Twelve power transistors need a common cooler that also holds their circuit board, so that the set can be built on the bench. x is from the centreline, y from the vehicle's middle, z up from the axle.

It is fixed up against an aluminium frame at z 17: four M4 bosses at (±36, 86.5) and (±76.5, 160), and two ribs at x ±60 from y 124 on. The transistors hang below, 4.5 thick on 0.3 pads. Their M3 screws are at x ±68, y 130, 142, 154, 166, and at (±58.5, 108.7) and (±50, 100.2). The board's face is at z 7, on pressed standoffs 4.2 across at (±15, 89) and (±40, 167).

Walls stand at x ±54 for y 80, ±77 for y 116 and ±82.5 beyond y 128. Bosses 9.2 across stand at (±80, 128) and (±81.5, 177.5).

Heat: 30 W for ten seconds, about 5 W steadily. 50,000 a year.

All faces lie in two planes, so a flat plate does the job, and at this volume it is stamped. Aluminium 5052-H32 conducts well and blanks cleanly.

It is 3 mm thick. That gives the M3 screws six turns of thread and leaves room for the transistors above the board. The plate weighs about 103 g and so stores 91 J for each kelvin. A burst of 30 W x 10 s warms it by about 3 K, even before the frame takes any heat. The frame carries off the steady 5 W through bosses and ribs.

The outline follows the slanting walls and steps in to x ±74 beside the bosses at y 128. It ends at y 172, short of the next pair. Corners are rounded to 2 mm. Twenty holes are pierced with it: four clearance holes of 4.5 mm, four for the standoffs and twelve that are then tapped.

The part in CadQuery (millimetres):

```python
"""Heat plate. Its underside is drawn at z = 0 and lies 14 above the axle; x and y are the vehicle's."""

import math
import cadquery as cq

HEAT_SCREWS = [(36, 86.5), (76.5, 160)]
HEAT_T = 3
HEAT_CORNER = 2
HEAT_PLAN = [(43, 80), (74, 116), (74, 138), (82, 142), (82, 172)]
MAIN_POSTS = [(15, 89), (40, 167)]
POST_D = 4.2
FET_ROW = [*((52, 130 + 12 * k, 0) for k in range(4)), (47.2, 120, -45), (38.7, 111.5, -45)]  # middle lead, and the way the tab points
FET_HOLE = 16


def polar(radius, angle, centre=(0, 0)):
    return centre[0] + radius * math.cos(math.radians(angle)), centre[1] + radius * math.sin(math.radians(angle))


def both(half):
    """A whole outline from its half on +x."""
    return [*half, *((-x, *rest) for x, *rest in reversed(half) if x)]


def pairs(places):
    """Each place and its mirror image, fore and aft."""
    return [(side * x, *rest) for x, *rest in places for side in (1, -1)]


def fet_places():
    """Middle lead and direction of the twelve power transistors."""
    return [(side * x, y, angle if side > 0 else 180 - angle) for side in (1, -1) for x, y, angle in FET_ROW]


def fet_screws():
    return [polar(FET_HOLE, angle, (x, y)) for x, y, angle in fet_places()]


def make_heat_plate():
    return (
        cq.Workplane("XY")
        .polyline(both(HEAT_PLAN))
        .close()
        .extrude(HEAT_T)
        .edges("|Z")
        .fillet(HEAT_CORNER)
        .faces(">Z")
        .workplane(origin=(0, 0, 0))
        .pushPoints(pairs(HEAT_SCREWS))
        .hole(4.5)
        .pushPoints(fet_screws())
        .hole(3)
        .pushPoints(pairs(MAIN_POSTS))
        .hole(POST_D)
    )


result = make_heat_plate()
```
